- Closes the top of a drone's two-bladed folding propeller and ties the blade pins' upper ends together.
- Datum: the plane of the pins' shoulders, on the rotor's axis. The hub's post, 36 x 26 mm, ends in the same plane.
- Pins at y = ±55: a 14 mm shoulder, then a spigot 11 mm thick and 2.7 mm high with an M8 thread inside.
- Four M5 screws pass down through the post at x = ±13, y = ±8.
- Washers of 38 mm on the blade roots rub against the plate's underside.
- Each blade pulls outward with about 3.3 kN at 2,300 rpm, shared with the hub below.
- It spins next to people's hands when the blades are folded out, so no sharp top edges.
- Quantity: 2,000 a year.

The plate is a tie between two pins, so it is flat and all in one piece: 6061-T6, 7 mm thick, milled from above and faced off below.

Ears of 42 mm reach past the rims of the 38 mm washers, which gives them a face to rub on. Over the post the plate swells to 52 mm. A waist of 38 mm joins the two.

The pins' spigots enter 11 mm holes. Each M8 head sits on 3 mm of metal, and the spigot ends 0.3 mm lower, so the screw clamps the plate onto the pin's shoulder and not onto the spigot. All the heads are sunk by 4 mm.

Between post and ears, two slots of 26 x 14 mm take out about 12 g; their ends run 6 mm over the washers' edges. The waist beside them keeps some 157 mm². Even if the plate bore a blade's whole pull, that would be 3,300 / 157 = 21 MPa. The outer top edge is rounded by 5 mm for the hands. The top rims of the two slots and the six screw bores are broken by 0.5 mm: a fingertip fits into a slot, and left square they would miss the need for no sharp edges. Between the M5 bores and the outer round lies only 0.7 mm of flat, so the break is no wider.

The model, in build123d:

```python
"""Hub plate."""

from build123d import *

HUB_SCREWS = [(x, y) for x in (-13, 13) for y in (-8, 8)]
HUB_D = 50
BLADE_PITCH = 55
PLATE_H, PLATE_EAR, PLATE_WAIST, PLATE_ROUND, PLATE_SEAT = 7, 21, 19, 5, 3  # the hub's top plate; the screws' heads are sunk down to its seat
PLATE_BORES, PLATE_SLOT = (10, 15), (29, 26, 14)  # for the heads; a slot to each side: middle, length, width
PLATE_BREAK = 0.5  # on the top rims of slots and bores, for the hands
BLADE_SPIGOT = (11, 2.7)
SIDES = (1, -1)


def slot(length, width):
    with BuildSketch() as shape:
        SlotOverall(length, width)
    return shape.face()


hub_ears = [(0, s * BLADE_PITCH) for s in SIDES]


def plate_outline():
    """A round ear over each blade's root and a swelling over the post, with a waist between them."""
    with BuildSketch() as plate:
        Circle(HUB_D / 2 + 1)
        with Locations(*hub_ears):
            Circle(PLATE_EAR)
        Rectangle(2 * PLATE_WAIST, 2 * BLADE_PITCH)
        fillet([v for v in plate.vertices() if abs(abs(v.X) - PLATE_WAIST) < 0.01], 20)
    return plate.face()


def plate_slots():
    return [Pos(0, s * PLATE_SLOT[0]) * Rot(0, 0, 90) * slot(*PLATE_SLOT[1:]) for s in SIDES]


with BuildPart() as plate:
    extrude(plate_outline(), PLATE_H)
    fillet(plate.edges().group_by(Axis.Z)[-1], PLATE_ROUND)
    for points, d, head in ((HUB_SCREWS, 5.5, PLATE_BORES[0]), (hub_ears, BLADE_SPIGOT[0], PLATE_BORES[1])):
        with Locations(*[(*p, PLATE_H) for p in points]):
            CounterBoreHole(d / 2, head / 2, PLATE_H - PLATE_SEAT)
    extrude(plate_slots(), PLATE_H, mode=Mode.SUBTRACT)
    chamfer([edge for rim in plate.faces().sort_by(Axis.Z)[-1].inner_wires() for edge in rim.edges()], PLATE_BREAK)

result = plate.part
```
